Needed: the torsion spring that turns a belt tensioner's arm toward the belt. Datum: pivot axis z, engine side up; angles anticlockwise from above.

- Torque on the arm, anticlockwise: at least 14 N m at the free stop, 25 to 30 at mid-travel, at most 42 after 42 degrees of clockwise lift.
- Height available: z = -6 to 28.
- Inside stands the arm's tube, radius 18.2 (21.3 below z = -1.5); outside is the cup wall, radius 32.
- The lower end pushes on the arm's abutment at (25.5, 5), the upper end on the base's at (25.5, -5).
- Each end coil must press outward on a seat at radius 28.5: the lower one at -90 degrees, the upper at 90. The coils between stay free.
- It may be wound during assembly.
- The arm dithers 1 degree either way at 25 Hz, for 3,000 h.
- -40 to 120 °C, some damp; 200,000 a year.

The seats want outward force, so the spring must be loaded in the sense that opens its coils. With these abutments that means a left-handed coil. Its ends only push, so they are plain straight legs, 5 mm long, without hooks.

At the free stop the seats set the outer radius at 28.5. Oil-tempered spring steel, 6 mm square with 0.8 mm corners, then has a mean diameter of 51. Four coils at 6.5 mm pitch are 32 mm high and leave 0.5 mm between turns.

The rate is 0.58 N m a degree. Wound 26 degrees at the free stop, the spring gives 15, 27 and 39.5 N m. Full lift stresses it to 39,500 / 34.6 = 1,140 MPa. Round 6 mm wire has a section modulus of only 21 mm³ and would carry 24 N m at that stress.

Coiled to its shape at the free stop, the spring would give nothing there and only 0.58 x 42 = 24 N m at full lift. So it is coiled with 26 degrees more between its ends: 4.07 turns, with a mean diameter of 51 x 4 / 4.07 = 50.1 mm, the same height and 0.4 mm between turns. The program draws this free shape, with the lower end in its place and the upper one 26 degrees clockwise of its own.

It is coiled on a CNC machine, stress relieved, peened, preset and phosphated against rust.

The part in FreeCAD (millimetres):

```python
"""Spring, drawn in its free shape; at the free stop it is wound 26 degrees."""

import math

import FreeCAD as App
import Part
from FreeCAD import Vector

CEILING_Z = 28
WIRE, WIRE_CORNER, COIL_R, COILS, PITCH, LEG = 6, 0.8, 25.5, 4, 6.5, 5  # the coils as they stand at the free stop
PRELOAD = 26  # degrees at the free stop, which open the coils
COIL_Z = CEILING_Z - 0.4 - WIRE / 2 - COILS * PITCH  # centre of the wire at the arm's end, at angle 0
FREE_COILS = COILS + PRELOAD / 360
FREE_R, FREE_PITCH = COIL_R * COILS / FREE_COILS, PITCH * COILS / FREE_COILS  # the same length of wire, and the same height

coils = Part.makeHelix(FREE_PITCH, FREE_COILS * FREE_PITCH, FREE_R, 0, True)
coils = Part.Wire(coils.translated(Vector(0, 0, COIL_Z)).Edges)

half = WIRE / 2
flat = half - WIRE_CORNER
side = Part.makeLine(Vector(half, -flat, 0), Vector(half, flat, 0))
corner = Part.makeCircle(WIRE_CORNER, Vector(flat, flat, 0), Vector(0, 0, 1), 0, 90)
edges = []
for angle in (0, 90, 180, 270):
    for edge in (side, corner):
        edges.append(edge.rotated(Vector(0, 0, 0), Vector(0, 0, 1), angle))
section = Part.Wire(edges)
section.Placement = App.Placement(
    Vector(FREE_R, 0, COIL_Z),
    App.Rotation(Vector(0, 0, 1), Vector(0, -2 * math.pi * FREE_R, FREE_PITCH)),
)

spring = coils.makePipeShell([section], True, True)
ends = [face for face in spring.Faces if isinstance(face.Surface, Part.Plane)]
legs = [end.extrude(end.normalAt(0, 0) * LEG) for end in ends]

result = spring.multiFuse(legs)
Part.show(result)
```
